- Closes the rear end of a welded spray tank that holds about 260 litres.
- The tank's shell is 1.5 mm stainless sheet. Inside it is 687 mm wide and 430.5 mm high, with upper corners of 128.5 mm radius. A flat floor closes it below.
- Two pipes pass through, both welded in. Positions are from the floor's top and the middle line: suction, 25 mm outside, at y = 195, height 116; return, 16 mm outside, at y = 285, height 226.
- A hose tail is welded over each pipe's end from outside.
- Load: a full tank on bumps of 3 g, a mean pressure of about 6.3 kPa.
- Corrosive spray mix inside; rain and mist outside.
- 300 a year.

Pressure on a large flat sheet decides the thickness. The mix presses twice as hard at the floor as it does on average. With its edges welded, a plate of these proportions then sees about 0.56 × p × b² / t² at its lower edge, where p is the mean pressure. For 6.3 kPa, 430 mm and 2 mm that is about 163 MPa, against the 210 MPa at which 304 yields. The shell's 1.5 mm would give 290 MPa, too much for a flat end. So the wall is 2 mm and needs no ribs or beads, which would also trap residue.

It fits inside the shell instead of capping it, so one flat laser-cut outline is enough and the weld runs in the corner. The steel is 304 like the shell, because the mix is corrosive and the two are welded together.

The pipe holes are 25.2 and 16.2 mm, a 0.2 mm fit that welds without filler gaps. After welding the wall is passivated and left bright.

The part in build123d (millimetres):

```python
"""Tank rear wall, drawn lying flat.

x runs across the tank (the brief's y), y is the height above the floor's top, and z points into the tank.
"""

from build123d import *

DECK_Z = 392
RETURN_HOSE = (23, 16)
SUCTION_HOSE = (33, 25)
TANK_Y = 345
TANK_TOP = 826
TANK_R = 130
TANK_T = 1.5
TANK_FLOOR_T = 2
TANK_LOW, TANK_END_T = DECK_Z + TANK_FLOOR_T, 2
SUCTION_AT = (195, 510)
RETURN_AT = (285, 620)
CUT = Mode.SUBTRACT


def holes(d, points):
    """Holes in the sketch that is being drawn."""
    with Locations(*points):
        Circle(d / 2, mode=CUT)


TANK_H = TANK_TOP - TANK_LOW


def tank_section():
    with BuildSketch() as section:
        Rectangle(2 * (TANK_Y - TANK_T), TANK_H - TANK_T, align=(Align.CENTER, Align.MIN))
        fillet(section.vertices().group_by(Axis.Y)[-1], TANK_R - TANK_T)
    return section.sketch


with BuildPart() as wall:
    with BuildSketch():
        add(tank_section())
        for d, (y, z) in ((SUCTION_HOSE[1] + 0.2, SUCTION_AT), (RETURN_HOSE[1] + 0.2, RETURN_AT)):
            holes(d, [(y, z - TANK_LOW)])
    extrude(amount=TANK_END_T)

result = wall.part
```
